This part carries a worn arm-support device on the wearer's hips. It joins the foot of the back column to a waist belt that lies inside it.

Datum: the middle of the column's front face, at its lower end. Heights run along the column.
- Column: 30 mm wide, held by two M5 screws on the centreline, 6 and 38 mm up. Their heads are on the wearer's side and must not stand out.
- Belt, at the back: two M5 screws at ±26 mm, 16 mm down.
- Belt, at the sides: two M5 screws at ±182 mm, 28.5 mm down and 110 mm forward. The faces there turn 86° from the back, so they open slightly forward.
- A circuit board behind it: four M3 screws at ±50 mm, 14 and 36 mm down.

Worst load: a 34 N m forward tipping moment and 196 N downward, plus the device's own weight of 73 N. Dry indoor use, close to the body. We need 100 a year.

The load has to get from a narrow column to both sides of the hips, so I use one continuous strip and no joints. It is 8 mm 6061-T6 plate, laser-cut and rolled, then drilled and tapped in a jig. At 100 a year this needs no press tool.

Each side takes 17 N m, which twists the 25 mm wide strip: 17,000 / (0.27 × 25 × 8²) = 39 MPa of shear, about 68 MPa equivalent, and an estimated 105 MPa at a hole. The upper edge sweeps up to the column in arcs of 40 and 30 mm, so there is no sharp notch where the strip meets the 30 mm tab.

The bends have a mean radius of 82 mm, about ten times the thickness, and turn 86°. Straight ends of 42 mm give the side screws a flat face, and their tips are rounded.

The column's screws sit in countersinks on the wearer's side. The belt and board holes are threaded in the plate, so no nuts are needed. A 34 × 20 mm window lies below the column. The cut edges are brushed smooth, as the part sits near cloth.

CAD program (build123d, mm):

```python
"""Hip yoke. x runs to the wearer's right, y up the column, z backward; the brief's datum lies at (0, -50, -37)."""

import math
from build123d import *

LEFT, RIGHT = -1, 1
SIDE = {LEFT: "left", RIGHT: "right"}
LEAD_IN = 0.4
CLEAR = {2.5: 2.9, 3: 3.4, 4: 4.5, 5: 5.5}
CORE_W = 30
CORE_D = 20
CORE_DEPTH = 27
NUT_PITCH = 32
FOOT_NUT = -28
YOKE_BOLTS = [(0, FOOT_NUT + side * NUT_PITCH / 2) for side in SIDE]
YOKE_T, YOKE_FLAT, YOKE_R, YOKE_ANGLE, YOKE_END = 8, 94.5, 82, 86, 42
YOKE_Y, YOKE_TAB, YOKE_FLARE = (-91, -66), -4, [(88, -66, 40), (26, -50, 30)]  # its upper edge sweeps up to the core: x, y, radius
BELT_BOLT_X, BELT_BOLT_Y, BELT_BOLT_END, YOKE_WINDOW = 26, -66, 12, (-17, 17, -84, -64, 9)
MAIN_AT = -85
MAIN_HOLES = [(x, y) for x in (-50, 50) for y in (-1, 21)]
ORIGIN = ((0, 0),)
ALONG_Y = Plane.XZ  # sketch in x and z; heights run toward -y


def sin(degrees):
    return math.sin(math.radians(degrees))


def cos(degrees):
    return math.cos(math.radians(degrees))


def tan(degrees):
    return math.tan(math.radians(degrees))


def polar(r, angle, about=(0, 0)):
    return about[0] + r * cos(angle), about[1] + r * sin(angle)


def around(r, angles, about=(0, 0)):
    return [polar(r, angle, about) for angle in angles]


def profile(*corners):
    """A sketch through corners (x, y) or (x, y, radius)."""
    points, runs = [Vector(*corner[:2]) for corner in corners], []
    for k, corner in enumerate(corners):
        here, r = points[k], corner[2] if len(corner) > 2 else 0
        back, on = (points[k - 1] - here).normalized(), (points[(k + 1) % len(points)] - here).normalized()
        half = back.get_angle(on) / 2
        runs.append([here + back * (r / tan(half)), here + (back + on).normalized() * (r / sin(half) - r), here + on * (r / tan(half))] if r else [here])
    edges = []
    for run, following in zip(runs, runs[1:] + runs[:1]):
        edges += [Edge.make_three_point_arc(*run)] if len(run) > 1 else []
        edges += [Edge.make_line(run[-1], following[0])] if (run[-1] - following[0]).length > 1e-6 else []
    return Face(Wire(edges))


def oblong(x0, x1, y0, y1, r=0):
    return profile((x0, y0, r), (x1, y0, r), (x1, y1, r), (x0, y1, r))


def sector(r0, r1, a0, a1):
    inner, outer = (around(r, (a0, (a0 + a1) / 2, a1)) for r in (r0, r1))
    return Face(Wire([Edge.make_three_point_arc(*outer), Edge.make_line(outer[2], inner[2]), Edge.make_three_point_arc(*inner), Edge.make_line(inner[0], outer[0])]))


def pad(sketch, z0, z1, on=Plane.XY, mode=Mode.ADD):
    return extrude(on.offset(min(z0, z1)) * sketch, amount=abs(z1 - z0), dir=on.z_dir, mode=mode)


def rod(d, z0, z1, spots=ORIGIN, on=Plane.XY, mode=Mode.ADD):
    with Locations([on.location * Pos(x, y, (z0 + z1) / 2) for x, y in spots]):
        Cylinder(d / 2, abs(z1 - z0), mode=mode)


def bore(d, z0, z1, spots=ORIGIN, on=Plane.XY):
    rod(d, z0, z1, spots, on, Mode.SUBTRACT)


def spun(*corners):
    """The solid that a half section (radius, z) sweeps round the z axis."""
    return Solid.revolve(Plane.XZ * profile(*corners), 360, Axis.Z)


def seat(d, mouth, floor, spots=ORIGIN, on=Plane.XY, edge=LEAD_IN):
    """A bore with a lead-in or a countersink at its mouth."""
    tool = spun((0, mouth), (d / 2 + edge, mouth), (d / 2, mouth + math.copysign(edge, floor - mouth)), (d / 2, floor), (0, floor))
    add([on.location * Pos(x, y) * tool for x, y in spots], mode=Mode.SUBTRACT)


CORE_FRONT = -CORE_D / 2 - CORE_DEPTH


def yoke_end(side):
    """On the outer face of the yoke's straight end, at its belt bolt."""
    arc = Pos(side * YOKE_FLAT, sum(YOKE_Y) / 2, CORE_FRONT - YOKE_T / 2 - YOKE_R) * Rot(0, side * YOKE_ANGLE, 0)
    return arc * Pos(side * (YOKE_END - BELT_BOLT_END), 0, YOKE_R + YOKE_T / 2)


def yoke_middle():
    half = [(YOKE_FLAT, YOKE_Y[0], 0), (YOKE_FLAT, YOKE_Y[1], 0), *YOKE_FLARE, (CORE_W / 2, YOKE_TAB, 5)]
    return Face(profile(*half, *((-x, y, r) for x, y, r in half[::-1])).outer_wire(), [oblong(*YOKE_WINDOW).outer_wire()])


def yoke_tip(side):
    """About its belt bolt."""
    half, root, tip = (YOKE_Y[1] - YOKE_Y[0]) / 2, side * (BELT_BOLT_END - YOKE_END), side * BELT_BOLT_END
    return profile((root, -half), (tip, -half, BELT_BOLT_END), (tip, half, BELT_BOLT_END), (root, half))


centre = (YOKE_FLAT, CORE_FRONT - YOKE_T / 2 - YOKE_R)
with BuildPart() as yoke:
    pad(yoke_middle(), CORE_FRONT - YOKE_T, CORE_FRONT)
    for side in SIDE:
        arc = sector(YOKE_R - YOKE_T / 2, YOKE_R + YOKE_T / 2, *sorted((90, 90 - side * YOKE_ANGLE)))
        pad(Pos(side * centre[0], centre[1]) * arc, -YOKE_Y[0], -YOKE_Y[1], ALONG_Y)
        pad(yoke_tip(side), -YOKE_T, 0, Plane(yoke_end(side)))
        bore(5, -YOKE_T, 0, on=Plane(yoke_end(side)))
    seat(CLEAR[5], CORE_FRONT - YOKE_T, CORE_FRONT, YOKE_BOLTS, edge=3)
    bore(5, CORE_FRONT - YOKE_T, CORE_FRONT, [(side * BELT_BOLT_X, BELT_BOLT_Y) for side in SIDE])
    bore(3, CORE_FRONT - YOKE_T, CORE_FRONT, [(x, MAIN_AT + y) for x, y in MAIN_HOLES])

result = yoke.part
```
